- Half of a band that holds a drone's liquid tank up against a floor. Two halves meet under the tank; there are two bands.
- Datum: the floor's underside, on the centre line.
- The tank's groove is 28 mm wide. It runs from 132.5 mm out at the floor to 160.5 mm out at 119.5 mm down, then to 130 mm out at 167.5 mm down, and then level to the middle. Its corners have an 18 mm radius.
- At the floor: an M5 bolt 155 mm out. A 4 mm backing plate clamps from 136 mm outward.
- In the middle: an M6 bolt lying level, 177.3 mm down, draws the halves together.
- The plastic tank varies by some millimetres and creeps.
- 136 N per half at 3 g, from a full tank of 18.5 kg; always wet.
- 400 a year.

Quarter-hard 304 stainless strip, 20 × 0.8 mm, lies in the groove with 4 mm to spare at each side. It doesn't rust, and it is thin enough to spring open round the tank during fitting. The pull is small: 136 N on 16 mm² is 8.5 MPa.

The foot is the weak place, and it sets the temper. The backing plate leaves a lever of only 3.5 mm to the bend, but 136 × 3.5 ÷ 2.13 mm³ gives 223 MPa, and the draw bolt's tension comes on top. Soft stainless yields at about 205, so its foot would bend for good. The quarter-hard strip yields at 515 MPa or more: its foot bears 313 N, which leaves about 175 N for the draw bolt. A load test must still show how far that bolt may be tightened.

At the middle the strip turns down into a lug with a 6.6 mm hole. It stops 6 mm short of the centre line, so two halves leave a 12 mm gap, which the draw bolt can close as the tank varies and creeps.

The blank is laser-cut. Foot and lug are bent on the brake, and the two large corners rolled. All four are overbent, as quarter-hard strip springs back more than soft.

CAD program (CadQuery, mm):

```python
"""Tank strap. Half of a strap, from its foot under the floor to the draw bolt.

z counts from the ground; the floor's underside, the brief's datum, is at z = 728.5.
"""

import math

import cadquery as cq

CLEAR = {3: 3.4, 4: 4.5, 5: 5.5, 6: 6.6}
BOX_LOW = 731
FLOOR_W = 328
FLOOR_T = 2.5
FLOOR_BOLT_X = 155
FLOOR_Z = BOX_LOW - FLOOR_T
TANK_STRAP_T = 0.8  # quarter-hard stainless 304; soft strip would yield at the foot
TANK_STRAP_W = 20
STRAP_SIDE = [(132.5, FLOOR_Z), (160.5, 609), (130, 561)]
STRAP_R = 18
DRAW_GAP, DRAW_DROP, DRAW_PLATE_H = 12, 9, 15  # a bolt under the tank draws each strap's halves together
Z = cq.Vector(0, 0, 1)


def outline(plane, points):
    """A polygon; a third number rounds that corner."""
    ps = [cq.Vector(*p[:2]) for p in points]
    wire = cq.Workplane(plane).moveTo(*points[0][:2])
    for i in range(1, len(points)):
        p = ps[i]
        if len(points[i]) > 2:
            r = points[i][2]
            u = (p - ps[i - 1]).normalized()
            v = (ps[(i + 1) % len(ps)] - p).normalized()
            t = r * math.tan(u.getAngle(v) / 2)
            start, end = p - u * t, p + v * t
            wire = wire.lineTo(start.x, start.y).tangentArcPoint((end.x, end.y), relative=False)
        else:
            wire = wire.lineTo(p.x, p.y)
    return wire.close()


def beside(points, by):
    """The corners of a line that runs to the left of the given one."""
    ps = [cq.Vector(*p) for p in points]
    lefts = [Z.cross((b - a).normalized()) for a, b in zip(ps, ps[1:])]
    pairs = zip([lefts[0], *lefts], [*lefts, lefts[-1]])
    return [(p + (a + b) * (by / (1 + a.dot(b)))).toTuple()[:2] for p, (a, b) in zip(ps, pairs)]


def bent(plane, points, thick, radii):
    """Section of a bent sheet: points follow one face, the sheet lies to their left; radii are inside ones."""
    far = beside(points, thick)
    lefts = [(b[0] - a[0]) * (c[1] - b[1]) > (b[1] - a[1]) * (c[0] - b[0]) for a, b, c in zip(points, points[1:], points[2:])]
    near = [points[0], *[(*p, r + thick * left) for p, r, left in zip(points[1:], radii, lefts)], points[-1]]
    far = [far[0], *[(*p, r + thick * (not left)) for p, r, left in zip(far[1:], radii, lefts)], far[-1]]
    return outline(plane, near + far[::-1])


DRAW_Z = STRAP_SIDE[-1][1] - TANK_STRAP_T - DRAW_DROP
TANK_STRAP_BEND = ("XZ", [(FLOOR_W / 2, FLOOR_Z), *STRAP_SIDE, (DRAW_GAP / 2, STRAP_SIDE[-1][1]), (DRAW_GAP / 2, DRAW_Z - DRAW_PLATE_H / 2)],
                   TANK_STRAP_T, [1.5, STRAP_R, STRAP_R, 1.5])

floor_hole = cq.Workplane("XY", origin=(FLOOR_BOLT_X, 0, FLOOR_Z)).circle(CLEAR[5] / 2).extrude(-TANK_STRAP_T)
draw_hole = cq.Workplane("YZ", origin=(DRAW_GAP / 2, 0, DRAW_Z)).circle(CLEAR[6] / 2).extrude(TANK_STRAP_T)

result = bent(*TANK_STRAP_BEND).extrude(TANK_STRAP_W / 2, both=True).cut(floor_hole).cut(draw_hole)
```
